A propeller duct is spun from 0.8 mm aluminium 5052, and its flared mouth is too soft to stay round when someone leans on it. This part stiffens it from behind.

Measured from the duct's axis and its aft edge:
- The mouth's edge is at radius 201 mm, 171 mm forward. The flare leading to it is an arc of 68 mm radius, which leaves the straight wall (175 mm inner radius) 117 mm forward.
- Four spokes, 90 degrees apart, hold the duct 12 mm forward, and four more in line with them 80 mm forward.
- A slit rubber tube of 9 mm bore will cover the edge and this part together.
- The blades run 10 mm from the wall. A 300 N push on the mouth must not close that gap.
- The duct goes through a coating oven afterwards, with this part on it.
- As light as it can be, since it hangs high on a small boat; 20 a year.

The rubber tube leaves just over 8 mm beside the sheet, so I use all of it: an 8 mm tube with a 1 mm wall. Against a solid rod of the same size it keeps 68% of the stiffness at 44% of the weight, about 75 g. It is 5052 like the duct, so the two weld together and take the same coating.

It is rolled to a ring of 202 mm radius at its centreline, where it nestles against the back of the flare about 5 mm behind the edge. The ends stop 0.7 mm short of each other, and that gap is the root of the weld that closes them. A 3 mm hole on the aft side lets the air out in welding and in the oven.

By my estimate it takes 375 N between two of the duct's supports to use up the 10 mm. That has to be tested.

CAD program (build123d, mm):

```python
"""Mouth hoop. The origin is the ring's centre, on the duct's axis and 165 mm forward of its aft edge; z points forward."""

from build123d import *

VENT = 3  # diameter of the hole that lets the air out
HOOP_R, HOOP_D, HOOP_WALL, HOOP_ARC = 202, 8, 1, 359.8
HIGH = (Align.CENTER, Align.CENTER, Align.MAX)
CUT = Mode.SUBTRACT

with BuildPart() as hoop:
    with BuildSketch(Plane.XZ):
        with Locations((HOOP_R, 0)):
            Circle(HOOP_D / 2)
            Circle(HOOP_D / 2 - HOOP_WALL, mode=CUT)
    revolve(axis=Axis.Z, revolution_arc=HOOP_ARC)
    with Locations((0, HOOP_R, 0)):
        Cylinder(VENT / 2, HOOP_D, align=HIGH, mode=CUT)

result = hoop.part
```
